A cart's drive wheel and a castor share a rocker, which swings a few degrees on a shoulder screw. This part holds that screw on the cart's steel base plate.

- Screw axis: level, 32 mm above the base plate. Its thread is M16, 22 mm long.
- The rocker's bush has a flange 32 mm across, which runs against this part's face around the screw. The rocker itself passes 2 mm in front of the face, its lower edge 10 mm above the base plate.
- Load: up to 1,600 N upward, acting 15 mm in front of that face.
- Room: the drive wheel's edge is 60 mm from the axis along the cart; behind the face there are 57 mm, up to a lug of the cart's door.
- The joint to the base plate is never undone.
- Quantity: 80 a year.

This is a short, heavily loaded bracket, and a solid block is the cheapest form of it. I saw it from flat bar in S355, 40 wide, 25 thick and 54 high, and weld it upright on the base plate.

The face has to back the whole 32 mm flange. At 40 wide and with 22 mm above the axis, it does so with 4 mm to spare at each side and 6 at the top. As rolled, though, the face carries mill scale, which would wear the flange. So I have it ground bright before the post is welded on, and masked when the base plate is painted; a film of grease keeps the bare steel from rusting. The 25 mm thickness takes all 22 mm of the screw's thread, and the M16 hole is tapped right through.

The load acts 15 mm in front of the face, so 27.5 mm from the middle of the foot: 1,600 × 0.0275 = 44 N m. Over a foot of 40 × 25 mm that is about 11 MPa, so the weld decides, and it can run all round. In front, a 5 mm fillet passes under the rocker.

CAD program (FreeCAD, mm):

```python
"""Pivot post."""

import FreeCAD as App
import Part
from FreeCAD import Vector

SKIN_Z = 42

PIVOT_Z = 74
PIVOT_M = 16
PIVOT_POST = (40, 25, 54)  # the face at -y, on which the bush's flange runs, is ground bright before welding and not painted

length, width, height = PIVOT_POST
post = Part.makeBox(length, width, height, Vector(-length / 2, -width / 2, 0))

# thread at the major diameter
PIVOT_TAP = Part.makeCylinder(PIVOT_M / 2, width + 4, Vector(0, -width / 2, PIVOT_Z - SKIN_Z), Vector(0, 1, 0))
post = post.cut(PIVOT_TAP)

result = post
Part.show(result)
```
